The lift-off deck of a small tug rests on two of these, so 200 are needed a year. Each joins the tops of two posts, 25 mm thick and 224 mm apart, which end in M16 studs 19 mm long; thin nuts 8 mm high go on top. The deck's rib, a channel 50 mm wide and 585 mm long, lies on it, reaching 245 mm beyond the front post, and the nuts enter holes in the rib to locate the deck. A hand knob with an M6 stud comes up from below, 65 mm behind the front post, and holds the rib down. Half of a spread load of 120 kg rests on each, or 590 N. The rib is bare metal and rubs on it whenever the deck is lifted off, and cleaners run down from the deck.

The studs settle the thickness: 19 mm less an 8 mm nut leaves 11, so a 10 mm bar gives the nut its full thread. Stainless flat bar, 40 x 10 mm, is sawn to 440 mm and drilled; it needs no coating that the deck would rub off.

The part of the load ahead of the front post is about 250 N, centred 123 mm out. If the rail took it without help from the rib, the moment would be 30 N m. At the post's hole 23.5 mm of width is left, a section of 390 mm³, so the stress is 78 MPa, well under the yield of 304.

The rail reaches 153 mm ahead of the front post and 63 mm behind the rear one, to give the rib a long seat. The post holes are 16.5 mm. The knob's hole is 9 mm for an M6 stud, so the nuts alone locate the deck.

The model, in FreeCAD:

```python
"""Rail, drawn from the middle of its underside, with the front toward -y. POSTS_Y, RAIL_Y and KNOB_Y are measured from the deck's middle."""

import FreeCAD as App
import Part
from FreeCAD import Vector

CLEAR = {3: 3.4, 4: 4.5, 5: 5.5, 6: 6.6, 8: 9, 10: 11, 12: 13.5}
POSTS_Y = (-47, 177)
POST_THREAD = 16
RAIL, RAIL_Y, KNOB_Y = (40, 440, 10), 20, 18


def holes(d, places):
    return [Part.makeCylinder(d / 2, RAIL[2] + 2, Vector(x, y, -1)) for x, y in places]


rail = Part.makeBox(*RAIL, Vector(-RAIL[0] / 2, -RAIL[1] / 2, 0))
rail = rail.cut(holes(POST_THREAD + 0.5, [(0, y - RAIL_Y) for y in POSTS_Y]))
rail = rail.cut(holes(CLEAR[8], [(0, KNOB_Y - RAIL_Y)]))

result = rail
Part.show(result)
```
